Gears, pulleys and a reducer's input sleeve sit on the ends of 15 mm shafts in a robot's wrist. Each is driven by a key and must be kept from sliding off.

- Each shaft end has an M5 thread for a button-head screw, whose head is 9.5 mm across.
- The shaft ends 0.2 to 0.5 mm below the face of the piece it carries.
- The pieces have a keyway reaching 9.8 mm from the axis.
- On two pulleys, a loose belt rim with a 23 mm bore must be held too.
- At the reducer, the screw and whatever lies under it turn in a recess 32 mm across.
- Some places run in oil, others dry. Axial forces are small, but the drives reverse all day.
- Nine per robot, 13,500 a year, all alike.

The screw's head is far smaller than the bores it has to close, so it needs a broad washer. The limits are 23 mm, the rim's bore, and 32 mm, the recess. At 27 mm the washer laps the rim by 2 mm all round and turns freely in the recess with 2.5 mm to spare. It also reaches well past the keyway, on to solid metal.

Because the shaft stops short, the washer presses on the piece and not on the shaft's end. It has to bridge that gap under the screw's pull, and I make it 2 mm thick. That is enough only for a lightly tightened screw. Over the rim's bore, soft DC01 with a yield point of 140 MPa dishes at 2π × (140 × 2² / 4) × (13.5 − 2.75) / (11.5 − 4.75) = 1400 N, and an M5 screw of class 10.9 at full torque pulls about 10 kN. So the screw is tightened to 1 N m, which gives about 1 kN and is ample for the small axial forces, and medium thread-locker keeps it from working loose. The hole is 5.5 mm for M5.

It is laser-cut from DC01 sheet, tumbled to clear the edges and zinc-plated, which suits both the oily and the dry places.

CAD program (build123d, mm):

```python
"""Clamp washer."""

import math
from functools import cache
from build123d import *

WASHER_D = 27
WASHER_T = 2


def corners(points):
    """An outline's corners worked out: for each, the point alone, a chamfer's two points, or an arc's start, middle and end."""
    out = []
    for k, point in enumerate(points):
        here, size = Vector(*point[:2]), point[2] if len(point) > 2 else 0
        a, b = ((Vector(*points[i % len(points)][:2]) - here).normalized() for i in (k - 1, k + 1))
        if size > 0:
            half = math.radians(a.get_angle(b)) / 2
            out.append([here + a * size / math.tan(half), here + (a + b).normalized() * (size / math.sin(half) - size), here + b * size / math.tan(half)])
        else:
            out.append([here - a * size, here - b * size] if size else [here])
    return out


def traced(runs, frame=Pos()):
    """A sketch through runs of points: three are an arc, and straight lines join the rest."""
    with BuildSketch(Plane(frame)) as sketch:
        with BuildLine():
            for run, following in zip(runs, runs[1:] + runs[:1]):
                if len(run) == 3:
                    ThreePointArc(*run)
                elif len(run) == 2:
                    Line(*run)
                if (Vector(run[-1]) - Vector(following[0])).length > 1e-6:
                    Line(run[-1], following[0])
        make_face()
    return sketch.sketch


def outline(points, frame=Pos()):
    return traced(corners(points), frame)


def turned(profile, frame=Pos(), mode=Mode.ADD):
    """Revolves (radius, height) corners about the frame's z."""
    revolve(outline(profile, frame * Rot(90, 0, 0)), Axis(frame.position, Plane(frame).z_dir), mode=mode)


def tube(bore, d, z0, z1, edge=0):
    return [(bore / 2, z0, edge if bore else 0), (d / 2, z0, edge), (d / 2, z1, edge), (bore / 2, z1, edge if bore else 0)]


def clear(m):
    """ISO 273, medium."""
    return {3: 3.4, 4: 4.5, 5: 5.5, 6: 6.6, 8: 9, 10: 11, 12: 13.5, 16: 17.5}[m]


def plain(profile):
    """A piece that is one revolve."""
    with BuildPart() as piece:
        turned(profile)
    return piece.part


@cache
def make_clamp_washer():
    return plain(tube(clear(5), WASHER_D, 0, WASHER_T))


result = make_clamp_washer()
```
